- Covers a 6 mm sensor lead on the left side of a lifter's leaning column.
- Datum: the boom pivot on the column's axis; lengths run down the column, x rearward across it.
- The lead lies at x 55, 10 mm off the column's face, and needs cover from 180 to 700 mm below the pivot.
- The column's side is flat to x 74, and rounded beyond.
- Two lugs stand on the column at 265 and 460 mm. Each fills x 31 to 39 and stands 17 mm off the face. An M5 thread enters it from the front, 8.5 mm off the face.
- Ballast plates hang 36 mm off the column's face along the lower part.
- Their 50 mm rod stands out of the column's side at 591 mm, from x -25 to 25, with a fillet weld round its foot.
- Site dust, knocks, hands. 60 a year.

A lead on an open column face gets torn off on site, so it runs behind a steel channel with the column as its fourth side. The U is 45 mm wide, 22 mm deep and 520 mm long, bent from 2 mm DC01 and powder-coated.

Its front leg lies against the lugs at x 31, and its rear leg ends at x 74, where the column's flat ends. Inside there are 41 mm, or 33 mm beside a lug, ample for the 6 mm lead. The depth clears the 17 mm lugs and leaves 14 mm to the ballast.

The front leg, from x 29, passes the ballast rod at only 4 mm. A 5 mm fillet round the rod reaches 1 mm under the leg, and would hold a straight edge off the column. So the leg's free edge has a notch 40 mm long and 8 mm deep, with its middle 411 mm below the duct's top. The weld lies under the leg for only 15 mm of that length.

Two 5.5 mm holes in the front leg meet the lugs' threads. Driven from the front, the screws stay within reach once the ballast hangs. Both ends are brushed, because the lead passes over them.

CAD program (FreeCAD, mm):

```python
"""Side duct. The origin lies on the column's left face, 180 mm below the pivot and 51.5 mm behind the column's axis; x runs rearward, z up the column, and the duct stands out toward -y."""

import math
import FreeCAD as App
import Part
from FreeCAD import Vector

EDGE_BREAK = 0.3  # on the cut edges that a hand meets: small pieces are tumbled and large plates chamfered on the mill; it is drawn where it is handwork
CLEAR = {3: 3.4, 4: 4.5, 5: 5.5, 6: 6.6, 8: 9, 10: 11, 12: 13.5}  # ISO 273
SHEET = 2
DUCT_TOP = -180
SIDE_DUCT = (45, 22, 520)
DUCT_LUG, DUCT_SCREWS_Z = (17, 24, 8), (-265, -460)
ROD_NOTCH, ROD_NOTCH_Z = (40, 8), -591  # (length, depth), for the fillet weld round the ballast rod


def channel(width, depth, t, r):
    """A U of these outer sizes, its back on y = 0, bent to the inner radius r."""
    edges = []
    for side, inset, radius in ((-1, 0, r + t), (1, t, r)):  # down one leg, along the back, up the other leg and across its tip
        x = width / 2 - inset
        mid = radius * (1 - math.sqrt(0.5))
        a = Vector(side * x, depth, 0)
        b = Vector(side * x, inset + radius, 0)
        c = Vector(side * (x - mid), inset + mid, 0)
        d = Vector(side * (x - radius), inset, 0)
        e, f, g, h = [Vector(-p.x, p.y, 0) for p in (d, c, b, a)]
        tip = Vector(-side * (width / 2 - t + inset), depth, 0)
        edges += [
            Part.LineSegment(a, b).toShape(),
            Part.Arc(b, c, d).toShape(),
            Part.LineSegment(d, e).toShape(),
            Part.Arc(e, f, g).toShape(),
            Part.LineSegment(g, h).toShape(),
            Part.LineSegment(h, tip).toShape(),
        ]
    return Part.Face(Part.Wire(edges))


def drill(shape, d, point, way, depth):
    return shape.cut(Part.makeCylinder(d / 2, depth, point, way))


def brush(shape, t):
    """Breaks the long edges of a sheet's cut faces."""
    edges = [e for e in shape.Edges if e.BoundBox.ZLength < 0.01 and abs(e.Length - t) > 0.01]
    return shape.makeChamfer(EDGE_BREAK, edges)


def duct(width, depth, length, side, brushed):
    """Open toward y = 0, from z = 0 down, screwed through the leg on that side."""
    profile = channel(width, depth, SHEET, SHEET).translated(Vector(0, -depth, 0))
    piece = profile.extrude(Vector(0, 0, -length))
    if brushed:
        piece = brush(piece, SHEET)
    for z in DUCT_SCREWS_Z:
        piece = drill(piece, CLEAR[5], Vector(side * width / 2, -DUCT_LUG[0] / 2, z - DUCT_TOP), Vector(-side, 0, 0), SHEET)
    return piece


brushed = True

piece = duct(*SIDE_DUCT, -1, brushed)
notch = Part.makeBox(  # in the front leg's free edge
    4 * SHEET, 2 * ROD_NOTCH[1], ROD_NOTCH[0],
    Vector(-SIDE_DUCT[0] / 2 - 2 * SHEET, -ROD_NOTCH[1], ROD_NOTCH_Z - DUCT_TOP - ROD_NOTCH[0] / 2))

result = piece.cut(notch)
Part.show(result)
```
